- Clear pane for a window in the steel wall of a robot cell. The operator watches the arm through it.
- The wall's opening is 1,020 x 514 mm. The pane goes on the inside of the wall.
- M5 studs stand 13.1 mm out of the wall. From the window's centre they sit at x = 0, ±262.5 and ±525 mm with y = ±272 mm, and at x = ±525 mm with y = 0.
- A 1.9 mm steel frame, 1,080 x 574 mm, covers the pane's edge, and 4.7 mm nuts hold both.
- A 1.1 kg steel blank that slips from the gripper may strike it. It must not shatter.
- Chips and coolant mist, 5 to 40 °C, fitted at about 20 °C.
- 60 a year.

A steel blank may hit this pane, so glass is out and acrylic is too brittle. Polycarbonate bends instead of shattering. The studs leave 13.1 − 1.9 − 4.7 = 6.5 mm for the pane; 4 mm fits with thread to spare. Its resistance to a thrown blank still needs a test, on the coated sheet, as a hard coat can make polycarbonate less tough.

Coolant mist makes bare polycarbonate brittle with time, often before it shows, and then a blank can break it. A plain sheet therefore won't do: the pane is cut from sheet with a hard coat on both faces, of a grade that its maker approves for the coolant in use. The router leaves the outline and the holes bare, so a bead of neutral-cure silicone round the pane's outer edge and along the frame's inner edge keeps the mist off them. The pane must be changed at the interval that the sheet's maker gives, and at once if it is crazed or cracked.

The pane is 1,080 x 574 mm, so it laps the wall by 30 mm all round. A blow from inside presses that edge against the wall, not against the nuts.

Polycarbonate grows about 0.055 mm per metre and degree more than steel. Over the 525 mm from the centre to the end studs, 20 °C makes 0.6 mm. The twelve holes are therefore 7 mm for M5 studs, which leaves 1 mm on each side.

A router drills the holes and cuts the outline in one clamping, without tooling. The corners have a 15 mm radius.

The model, in OpenSCAD:

```openscad
// Rear pane.

$fn = 96;

PANE = 4;  // polycarbonate sheet, hard-coated on both faces against coolant
WINDOW_H = 514;
WINDOW_LAP = 30;
WINDOW_WIDE = 1020;
STUDS = 5;  // along the top and the bottom edge
STUD_HOLE = 7;
CORNER = 15;
eps = 0.01;

function grid_of(dx, dy, nx = 2, ny = 2, x = 0, y = 0) =
    [for (i = [0 : nx - 1], j = [0 : ny - 1])
        [x + dx * (i - (nx - 1) / 2), y + dy * (j - (ny - 1) / 2)]];

function window_studs() =
    let (wide = WINDOW_WIDE + WINDOW_LAP, high = WINDOW_H + WINDOW_LAP)
    concat(grid_of(wide / (STUDS - 1), high, STUDS, 2), grid_of(wide, 0, 2, 1));

module bore(places, d, z0, z1) {
    for (p = places)
        translate([p[0], p[1], z0 - eps])
            cylinder(d = d, h = z1 - z0 + 2 * eps);
}

module panel(wide, high, radius) {
    offset(r = radius)
        square([wide - 2 * radius, high - 2 * radius], center = true);
}

// A window's pane
module window_sheet() {
    difference() {
        linear_extrude(height = PANE)
            panel(WINDOW_WIDE + 2 * WINDOW_LAP, WINDOW_H + 2 * WINDOW_LAP, CORNER);
        bore(window_studs(), STUD_HOLE, 0, PANE);
    }
}

window_sheet();
```
